At the end of a training conveyor a puck comes to rest against a stop, and a small optical sensor must see it. The bracket holds that sensor behind the belt.

Interfaces, seen from the front, from the sensor's axis:
- Two M4 screws, at 5 and 17 mm to the right and 24 mm below. They run parallel to the sensor.
- The bracket lies flat against the back of the stop's plate. That plate has level slots, 4.5 wide and 9.5 long, by which it is set. The same two screws clamp it.
- Sensor: M8 x 1 thread, 8 g, with one lock nut, 13 across flats, behind. Its face may not stand in front of the bracket's mounting face.
- The puck's side is 6 mm in front of that face; the sensor's range is 12 mm.

Indoor use, with the odd knock from a hand. 60 a year.

All the interfaces lie in one plane, so a flat plate does it and nothing needs bending. I laser-cut it from 3 mm stainless 304.

The outline is the hull round three circles: 10 mm radius at the sensor, and 6.5 mm at each screw. The large one gives the lock nut, about 15 mm over its corners, a full seat. The small ones leave about 4 mm of metal round the 4.5 mm holes, and bridge the slots in the plate below, so that the screw heads press on whole metal.

The sensor's hole is tapped M8 x 1. Three millimetres give three turns of thread, enough for 8 g, and the single nut locks it from behind. The sensor is set flush with the front face, which keeps the puck at half of its range.

The model, in build123d:

```python
"""Sensor bracket. Origin on the sensor's axis, in the rear face; z points to the front, so the mounting face is at z = 3.
It shares its two screws with the stop's plate."""

from build123d import *

CLEAR = {3: 3.4, 4: 4.5, 5: 5.5}
BEAM_Z = 175
IDLER_X = 50
CHEEK_SCREWS = (40, 52)
END_SENSOR_X, END_SENSOR_Z, END_EAR_R, END_BRACKET_T = 85, 199, 10, 3

screws = [(IDLER_X + x - END_SENSOR_X, BEAM_Z - END_SENSOR_Z) for x in CHEEK_SCREWS]
with BuildPart() as bracket:
    with BuildSketch():
        Circle(END_EAR_R)
        with Locations(*screws):
            Circle(6.5)
        make_hull()
    extrude(amount=END_BRACKET_T)
    Hole(8 / 2)  # M8 x 1
    with Locations(*screws):
        Hole(CLEAR[4] / 2)

result = bracket.part
```
